- Job: carry a robot's tool drive and swing it ±125° about the forearm's end.
- Datum: the wrist centre; x toward the tool, y to the left along the bend axis.
- Forearm head: round about the y axis, from y = −41 to 41; 120 mm across up to y = −12, 100 mm from y = −4 to 28, then tapering to 56 mm at y = 41. Its round nose, 73 mm across, ends 41 mm from the y axis, and its rim sweeps a circle of 107 mm.
- Right: a reducer turns the body. Its case is 130 mm across and reaches in to y = −43; its flange bears at y = −78, with 12 M6 bolts on 145 mm.
- Left: a support bearing, 52 mm outside, and its seal lie from y = 44 to 56.
- Front: the tool's reducer bears at x = 118, with ten M5 bolts on 121 mm. Its spigot, 108 mm across, enters 8 mm behind that face, and its hub, 64 mm across, 16 mm.
- Bevel gears run in grease; their sloping shaft lies on the line from (0, 91) down to (158, 0) and ends at x = 98. A cover closes them at y = 70.
- Load: 50 kg, 425 mm ahead and 100 mm off axis; drive peaks 722 N m about y and 526 N m about x.
- 800 a year.

The body must grip the forearm's head from both sides and also hold grease, so it is one cored casting. A356 keeps mass low at the end of the arm.

On the right a ring, 160 mm across, takes the reducer; its bolts run midway through the 15 mm wall. A web 24 mm thick joins it to the front barrel. Alone, at 108 mm high, it would carry the peak bend torque at 722,000 / 46,700 = 15 MPa. The barrel is 135 mm across and starts at x = 65, 5 mm clear of the turning head. On the left a gear case forms the cheek, with its joint face at y = 70.

Both seats of the bend axis are bored in one set-up. The support bearing's seat is 52.04 mm, a slip fit, so the bearing finds its own place and does not fight the reducer.

A grease plug enters the barrel's sloping underside through a 13 mm spot face, so that the drill starts square.

The model, in FreeCAD:

```python
"""Wrist body."""

import math
import FreeCAD as App
import Part
from FreeCAD import Vector


def polar(radius, angle, centre=(0, 0)):
    return centre[0] + radius * math.cos(math.radians(angle)), centre[1] + radius * math.sin(math.radians(angle))


def ring(d, number, first=0, centre=(0, 0)):
    return [polar(d / 2, first + 360 * k / number, centre) for k in range(number)]


CENTRE = (0, 0)
PITCH = {3: 0.5, 4: 0.7, 5: 0.8, 6: 1, 8: 1.25, 10: 1.5, 12: 1.75, 16: 2, 20: 2.5}
SLIP = 0.04
SEAT_LEAD = 1
DRAFT, STOCK = 1.2, 3
SLOPE = math.tan(math.radians(DRAFT))
PLUG_D, PLUG_LENGTH = 10, 8  # the grease plug's thread
ZERO_MARK = (4, 2)  # drilled on both links of each joint; they line up at its zero
BEND_REDUCER_BODY_D = 130
TWIST_REDUCER_FLANGE, TWIST_REDUCER_BODY_D, TWIST_REDUCER_SPIGOT = 14, 108, 8
BEARING_6808 = (40, 52, 7)
RING_FACE = -78
CHEEK_INNER = 43
CHEEK_FLOOR = 56
GEAR_COVER_FACE = 70
TWIST_FACE = 118
WRIST_BARREL = [(0, 65), (28, 66, 8), (67.5, 103, 12), (67.5, TWIST_FACE + STOCK), (0, TWIST_FACE + STOCK + 4)]
WRIST_RING, WRIST_RING_SPAN = [(0, 0, 80)], (RING_FACE - STOCK - 1.5, -46.5)
WRIST_WEB, WRIST_WEB_SPAN = [(0, 0, 76), (84, -22, 32), (84, 22, 32)], (-72, -48)
GEAR_CASE = [(0, 0, 47), (83, -16, 34), (83, 16, 34)]
GEAR_CASE_ROOM = [(0, 0, 32), (82.5, 0, 28)]
BARREL_ROOM = [(0, 71.5), (26, 72, 4), (50, 95, 6), (50, 130), (0, 130)]
TWIST_GEAR_ROOM = [(95.5, -12, 15), (95.5, 12, 15)]
TWIST_GEAR_CASE = [(95, -13, 21), (95, 0, 22), (95, 13, 21), (95, 0, 22)]  # walls that room in between barrel and cheek
GEAR_COVER_SCREWS = [(x, side * z) for x, z in ((-20, 34), (22, 39), (64, 40), (102, 32)) for side in (-1, 1)]
COVER_DOWELS = [(0, 39.5), (84, -40)]
INCLINE, TWIST_APEX = 30, 158
CROSS_APEX = TWIST_APEX * math.tan(math.radians(INCLINE))
APEX_DISTANCE = math.hypot(TWIST_APEX, CROSS_APEX)
IDLER_BOSS_R = 18
WAYS = {"+X": (1, 0, 0), "-X": (-1, 0, 0), "+Y": (0, 1, 0), "-Y": (0, -1, 0), "+Z": (0, 0, 1), "-Z": (0, 0, -1)}


def point(axis, level, u, v):
    return Vector(*{"X": (level, u, v), "Y": (u, level, v), "Z": (u, v, level)}[axis[-1]])


def on(way, level, spot=CENTRE):
    """A place on a face: z looks the face's way, and x lies along u."""
    x, z = point(way, 0, 1, 0), Vector(*WAYS[way])
    return App.Placement(point(way, level, *spot), App.Rotation(x, z.cross(x), z, "ZXY"))


def closed(runs, axis, level):
    """A face from single points and three-point arcs, with straight lines between them."""
    runs = [[point(axis, level, *spot) for spot in run] for run in runs]
    edges = []
    for run, following in zip(runs, runs[1:] + runs[:1]):
        if len(run) == 3:
            edges.append(Part.Arc(*run).toShape())
        if (following[0] - run[-1]).Length > 1e-6:
            edges.append(Part.makeLine(run[-1], following[0]))
    return Part.Face(Part.Wire(edges))


def outline(corners, axis="Z", level=0):
    """A polygon whose corners are rounded where they name a radius."""
    runs = []
    for before, corner, after in zip(corners[-1:] + corners[:-1], corners, corners[1:] + corners[:1]):
        if len(corner) < 3:
            runs.append([corner])
            continue
        here = Vector(corner[0], corner[1], 0)
        back = (Vector(before[0], before[1], 0) - here).normalize()
        ahead = (Vector(after[0], after[1], 0) - here).normalize()
        half = back.getAngle(ahead) / 2
        leg, bulge = corner[2] / math.tan(half), corner[2] / math.sin(half) - corner[2]
        runs.append([(p.x, p.y) for p in (here + back * leg, here + (back + ahead).normalize() * bulge, here + ahead * leg)])
    return closed(runs, axis, level)


def belt(circles, axis="Z", level=0):
    """The face inside a belt that runs anticlockwise round circles."""
    if len(circles) == 1:
        u, v, r = circles[0]
        circle = Part.makeCircle(r)
        circle.Placement = on("+" + axis[-1], level, (u, v))
        return Part.Face(Part.Wire([circle]))
    normals = [math.degrees(math.atan2(b[1] - a[1], b[0] - a[0]) - math.acos((a[2] - b[2]) / math.dist(a[:2], b[:2]))) for a, b in zip(circles, circles[1:] + circles[:1])]
    runs = []
    for (u, v, r), start, end in zip(circles, normals[-1:] + normals[:-1], normals):
        runs.append([polar(r, start + (end - start) % 360 * share, (u, v)) for share in (0, 0.5, 1)])
    return closed(runs, axis, level)


def turned(profile, way="+Z", level=0, centre=CENTRE):
    """A profile revolved about an axis through centre."""
    solid = outline(profile, "Y").revolve(Vector(0, 0, 0), Vector(0, 0, 1), 360)
    return solid.transformed(on(way, level, centre).toMatrix())


def rod(d, start, end):
    """A cylinder about the Y axis."""
    return Part.makeCylinder(d / 2, end - start, Vector(0, start, 0), Vector(0, 1, 0))


def slab(face, way, height):
    """A face extruded one way."""
    return face.extrude(Vector(*WAYS[way]) * height)


def lens(circles, y0, y1, edge=0):
    """A cheek between y0 and y1 whose two sides have draft from the parting z = 0."""
    high = max(abs(v) + r for _, v, r in circles) + 1
    reach = max(abs(u) + r for u, _, r in circles) + 1
    lean = high * SLOPE
    section = outline([(y0, 0), (y0 + lean, -high), (y1 - lean, -high), (y1, 0), (y1 - lean, high), (y0 + lean, high)], "X", -reach)
    cheek = slab(belt(circles, "Y", y0 - 1), "+Y", y1 - y0 + 1.2)
    if edge:
        cheek = cheek.makeFillet(edge, [e for e in cheek.Edges if abs(e.CenterOfMass.y - (y1 + 0.2)) < 1e-3])
    return cheek.common(slab(section, "+X", 2 * reach))


def facing(way, level, circles, rise):
    return slab(belt(circles, way, level), way, rise)


def seat(way, level, d, depth, lead=0.8):
    """A bore with a chamfer at its mouth."""
    r = d / 2
    return turned([(0, STOCK), (r + lead, STOCK), (r + lead, 0), (r, -lead), (r, -depth), (0, -depth)], way, level)


def tap_drill(d, depth):
    """Diameter and depth of the hole under a thread."""
    pitch = PITCH[d]
    return round(d - pitch + 0.01, 1), depth + 2 * pitch


def holes(way, level, spots, d, depth, kind):
    """The metal that a group of holes takes away; kind: blind, sink, tap, tap through, ream."""
    over = 2 if "through" in kind else 0
    profile = [(0, 0.5), (d / 2, 0.5), (d / 2, -depth - over)]
    if kind == "tap":
        core, drilled = tap_drill(d, depth)
        profile += [(core / 2, -depth), (core / 2, -drilled)]
    if kind == "ream":
        profile += [(d / 2 - 0.1, -depth), (d / 2 - 0.1, -depth - 0.5)]
    profile.append((0, profile[-1][1] - 0.3 * d * (kind == "blind")))
    return [turned(profile, way, level, spot) for spot in spots]


def tapped(way, level, spots, d, length, grip):
    """The blind threads that the bolts go into."""
    return holes(way, level, spots, d, math.ceil(length - grip + 1.6 * PITCH[d]), "tap")


def zero_mark(way, level, spot):
    return holes(way, level, [spot], *ZERO_MARK, "blind")


INCLINED = App.Placement(Vector(0, CROSS_APEX, 0), App.Rotation(Vector(0, 0, 1), -INCLINE))  # x runs down the inclined shaft
TWIST_INLET_SPOTS, TWIST_INLET_LEVEL, TWIST_INLET_FACE_DEPTH = [(101, 0)], -WRIST_BARREL[2][0], 9.5


def trough(radius, x0, x1, top, flare=0):
    """A round-bottomed block that follows the inclined shaft, between x0 and x1 and up to y = top."""
    block = slab(belt([(0, 0, radius), (80, 0, radius + flare)], "X"), "+X", APEX_DISTANCE)
    lean, side = top * SLOPE, 2 * radius
    limits = Part.makeWedge(x0 + lean, 0, lean - side, -side, x0, x1 - lean, top, side - lean, side, x1)
    return block.transformed(INCLINED.toMatrix()).common(limits)


def wrist_body_skin():
    return turned(WRIST_BARREL, "+X").multiFuse([
        lens(WRIST_WEB, *WRIST_WEB_SPAN),
        lens(WRIST_RING, *WRIST_RING_SPAN, 6),
        lens(GEAR_CASE, CHEEK_INNER, GEAR_COVER_FACE + STOCK),
        trough(IDLER_BOSS_R + 8, 28, 100, CHEEK_FLOOR, 4),
        slab(belt(TWIST_GEAR_CASE, "Y"), "+Y", CHEEK_FLOOR),
    ]).removeSplitter()


def wrist_body_room():
    return turned(BARREL_ROOM, "+X").multiFuse([
        slab(belt(GEAR_CASE_ROOM, "Y", CHEEK_FLOOR), "+Y", GEAR_COVER_FACE + STOCK + 1 - CHEEK_FLOOR),
        trough(IDLER_BOSS_R + 2.5, 28, 100, CHEEK_FLOOR + 1, 4),
        slab(belt(TWIST_GEAR_ROOM, "Y", 15), "+Y", CHEEK_FLOOR - 14),
        rod(BEARING_6808[1] - 10, CHEEK_INNER - 1, CHEEK_FLOOR + 1),
        rod(BEND_REDUCER_BODY_D - 2 * STOCK, RING_FACE - 2 * STOCK, WRIST_RING_SPAN[1] + 1),
    ]).removeSplitter()


body = wrist_body_skin().cut(wrist_body_room()).removeSplitter()

for tool in (
    # Ring face, cover face and twist face
    facing("-Y", RING_FACE, [(0, 0, 86)], 2 * STOCK),
    facing("+Y", GEAR_COVER_FACE, [(u, v, r + 6) for u, v, r in GEAR_CASE], STOCK + 1),
    facing("+X", TWIST_FACE, [(0, 0, 74)], 2 * STOCK),
    # Bend reducer seat
    seat("-Y", RING_FACE, BEND_REDUCER_BODY_D, 36),
    # Support bearing seat
    rod(BEARING_6808[1] + SLIP, CHEEK_INNER - STOCK, CHEEK_FLOOR + 1),
    seat("+Y", CHEEK_FLOOR, BEARING_6808[1] + SLIP, SEAT_LEAD, SEAT_LEAD),
    # Twist reducer seat
    seat("+X", TWIST_FACE, TWIST_REDUCER_BODY_D, TWIST_REDUCER_SPIGOT + 1),
):
    body = body.cut(tool)

# Plug face: starts the drill square on the barrel's cone
body = body.cut(holes("-Z", TWIST_INLET_LEVEL, TWIST_INLET_SPOTS, 13, TWIST_INLET_FACE_DEPTH, "sink"))

drills = []
drills += tapped("-Y", RING_FACE, ring(145, 12, 15), 6, 30, 16)  # bend case bolts
drills += holes("+Y", GEAR_COVER_FACE, COVER_DOWELS, 6, 8, "ream")
drills += tapped("+Y", GEAR_COVER_FACE, GEAR_COVER_SCREWS, 5, 20, 10)
drills += tapped("+X", TWIST_FACE, ring(121, 12, 15)[1:-1], 5, 25, TWIST_REDUCER_FLANGE)  # twist case bolts
# Grease plug: takes a nipple only while it is greased, as the forearm comes close
drills += holes("-Z", TWIST_INLET_LEVEL + TWIST_INLET_FACE_DEPTH, TWIST_INLET_SPOTS, PLUG_D, PLUG_LENGTH, "tap through")
drills += zero_mark("+Z", WRIST_RING[0][2], (0, -58))
drills += zero_mark("+Z", WRIST_BARREL[2][0], (TWIST_FACE - 5, 0))
body = body.cut(drills)

result = body
Part.show(result)
```
